When a pneumatic slide reaches the end of its outward stroke, two cushions stop it, one on each 9.99 mm guide shaft. Each is backed by a 24 mm steel collar and strikes a flat aluminium face, in which a 20 mm shaft wiper lies flush: a steel case and, within 14 mm, a rubber lip close round the shaft; that lip must not be hit. Together the pair stops 7.7 kg at 200 mm/s and then holds 360 N, and must give less than 1 mm, because the piston touches metal beyond that. The part should stay where it is pushed on the shaft, and a neighbouring cylinder's surface runs 23 mm from the shaft's axis. We use 2,000 a year, between -10 and 60 °C.

A tough elastomer in a simple two-part mould suits 2,000 a year, so the bumper is injection moulded in TPU of 95 Shore A. It is a washer of 24 mm diameter, matching the collar behind it, and 7 mm thick.

The striking face has a dish 16 mm across and 0.8 mm deep, which keeps it off the wiper's lip. The ring left outside the dish is 251 mm²; its inner 2 mm lands on the wiper's case. Half of 360 N puts 0.7 MPa on it. At 60 °C, where this TPU is softest at about 30 MPa, the estimated give is 0.2 mm at rest and 0.6 mm on landing, inside the 1 mm allowed but still to be tested. The dish's floor comes down with the collar and would meet the lip at 0.8 mm, so the test, at 60 °C, must show less than that.

The bore is 9.4 mm at the back and opens to 9.6 mm at the dish. All of it is smaller than the shaft, so the bumper grips by itself.

The mould parts at the striking face. From there both the outside and the bore have 1° of draft, and the gate is at the rim.

The part in CadQuery (millimetres):

```python
"""Bumper."""

import math
import cadquery as cq

BUMPER_D, BUMPER_BORE, BUMPER_L, BUMPER_EDGE = 24, 9.4, 7, 1.5
DISH_D, DISH_DEPTH = 16, 0.8  # keeps the bumper off the lip of the wiper
DRAFT = 1
LEAN = math.tan(math.radians(DRAFT))


def bumper_inside():
    """From the back to the striking face: the bore that grips the shaft, then the dish."""
    bore = BUMPER_BORE / 2
    return [(bore, BUMPER_L), (bore + (BUMPER_L - DISH_DEPTH) * LEAN, DISH_DEPTH), (DISH_D / 2 - DISH_DEPTH, DISH_DEPTH), (DISH_D / 2, 0)]


r = BUMPER_D / 2
bumper = (
    cq.Workplane("XZ")
    .polyline([*bumper_inside(), (r, 0), (r - BUMPER_L * LEAN, BUMPER_L)])
    .close()
    .revolve(360, (0, 0), (0, 1))
    .faces(">Z")
    .edges(cq.selectors.RadiusNthSelector(-1))
    .fillet(BUMPER_EDGE)
)

result = bumper
```
